- Purpose: protect the fixed pane beside a glass door from the casting that clamps it, and hold it by friction.
- Each clamped face is a flat strip 47.6 mm wide and 107.6 mm long. Measured from the strip's top corner on the door side, two bosses stand at 34.8 mm across and 14.8 and 87.8 mm down. They are 13 mm across with 0.8 mm root radii.
- The glass has 20 mm holes round the bosses.
- Two screws press the strip with 12 kN in all, for the life of the doorway.
- The pane is 10 or 12 mm thick. On 10 mm, two gaskets lie on each face; on 12 mm, one. The castings' spacing must not change.
- The gasket should not show at the strip's edges.
- 80,000 a year, four to a fitting.

The spacing rule settles the thickness: 2 mm more glass is made up by leaving out two gaskets, so each is 1 mm. The material must not creep under a screw's steady pull, which points to compressed aramid-fibre sheet rather than rubber.

A plain rectangle of 44 × 104 mm lies 1.8 mm inside the strip all round and stays hidden. Less the glass holes it bears on about 3,950 mm², so 12 kN gives about 3 MPa on average.

The 14.6 mm holes pass over the bosses' root radii, so the sheet lies flat, and the bosses hold it while the glass is set. At least 3.7 mm of sheet stays beside each hole. With 2 mm corners the shape suits a steel-rule die, which is cheap for a flat piece in these numbers.

The model, in OpenSCAD:

```openscad
// Sidelight gasket, drawn where it lies in the whole L-shaped fitting.
//
// x runs away from the door and y down. The strip's top corner on the door side is at (169.2, 1.2).

$fn = 96;

LENGTH = 218;
HEIGHT = 110;
ARM = 53;
LEG = 50;
LEG_X = LENGTH - LEG;  // the sidelight's edge
GASKET = 1;
GASKET_INSET = 3;
GASKET_R = 2;
HOLE_UP = 37;
HOLE_IN = 36;
HOLE_SPAN = 73;
AT_CORNER = [LEG_X + HOLE_IN, ARM - HOLE_UP];
AT_LEG = [LEG_X + HOLE_IN, ARM - HOLE_UP + HOLE_SPAN];
BOSS_D = 13;
ROOT_R = 0.8;

module holes() {
    for (at = [AT_CORNER, AT_LEG])
        translate(at)
            circle(r = BOSS_D / 2 + ROOT_R);
}

module gasket() {
    linear_extrude(GASKET)
        difference() {
            translate([LEG_X + LEG / 2, HEIGHT / 2])
                offset(r = GASKET_R)
                    offset(delta = -GASKET_R)
                        square([LEG - 2 * GASKET_INSET, HEIGHT - 2 * GASKET_INSET], center = true);
            holes();
        }
}

gasket();
```
